- Holds the covers on the idle side of a robot arm's cranked shoulder link. The other side of the link carries the arm.
- Datum: shoulder axis; x forward, z up along the limb.
- Fixed to the flat side of a metal block that spans x = −173 to −91 and z = 16 to 42. It has two M5 threads, 10 mm deep, at x = −165 and −103, z = 22.
- Cover screws, M3, come from outside at (−175, 17), (−175, −17), (−63, 23) and (−64, −29). Three hold a panel, the last a shell. The panel slides on from the rear, and its screw bosses reach down to this part.
- The joint's cables move within 50 mm of the datum axis: keep out.
- Room between block face and cover: 9 mm at the rear end.
- Load: covers, and a person leaning on them, say 100 N.
- 40 a year.

No arm load comes through here, so the part is just a flat carrier for four threads that lie up to 51 mm below the block's screws. I mill it from 5 mm 6061 plate. That gives M3 ten turns of thread, and leaves 2 mm of straight hole under the countersunk M5 heads. Flush heads matter because the panel's front boss slides over them.

The outline follows the screws: 4.5 mm past the rear pair, 6 mm below the lowest. Its front edge stays about 56 mm from the shoulder axis, outside the moving cables.

One large window turns the plate into a frame. The strip above it is 18 mm high, to hold the 11.4 mm countersinks; the others only link the cover screws.

CAD program (FreeCAD, mm):

```python
"""Shoulder stay. The idle side of the fork: it carries the shell and its panel."""

import FreeCAD as App
import Part
from FreeCAD import Vector

CLEAR = {2.5: 2.9, 3: 3.4, 4: 4.5, 5: 5.5, 6: 6.6}
Y = Vector(0, 1, 0)
SEAT = 22
GEAR_OUT = 21
DISC = 8
SCREWS = ((-175, 17), (-175, -17), (-63, 23), (-64, -29))
M = 5
STAY_BOLTS = ((-165, 22), (-103, 22))
STAY = 5

# y of the torque disc's face, which is also the half width of the block.
fork_face = SEAT + GEAR_OUT + DISC


def outline(points, radius):
    """A plate through (x, z), with rounded corners."""
    corners = [Vector(x, -fork_face, z) for x, z in points]
    face = Part.Face(Part.makePolygon(corners + corners[:1]))
    plate = face.extrude(Vector(0, -STAY, 0))
    return plate.makeFillet(radius, [e for e in plate.Edges if e.BoundBox.YLength > STAY / 2])


def countersunk(m, at, along, depth):
    sink = 2.24 * m + 0.2
    hole = Part.makeCylinder(CLEAR[m] / 2, depth, at, along)
    return hole.fuse(Part.makeCone(sink / 2, 0, sink / 2, at, along))


def tapped(m, at, along, depth):
    return Part.makeCylinder(m / 2, depth, at, along)


(rear, high), (_, low), (front, upper), (_, lower) = SCREWS
top = STAY_BOLTS[0][1] + 8
stay = outline([(rear - 4.5, low - 5), (front - 12, lower - 6), (front + 8, lower - 6), (front + 5, top + 2), (rear - 4.5, top + 2)], 4)
window = outline([(rear + 8, low + 4), (front - 9, lower + 8), (front - 9, top - 16), (rear + 8, top - 16)], 4.5)
stay = stay.cut(window)

outer = -fork_face - STAY
holes = [countersunk(M, Vector(x, outer, z), Y, STAY) for x, z in STAY_BOLTS]
holes += [tapped(3, Vector(x, outer, z), Y, STAY) for x, z in SCREWS]

result = stay.cut(holes)
Part.show(result)
```
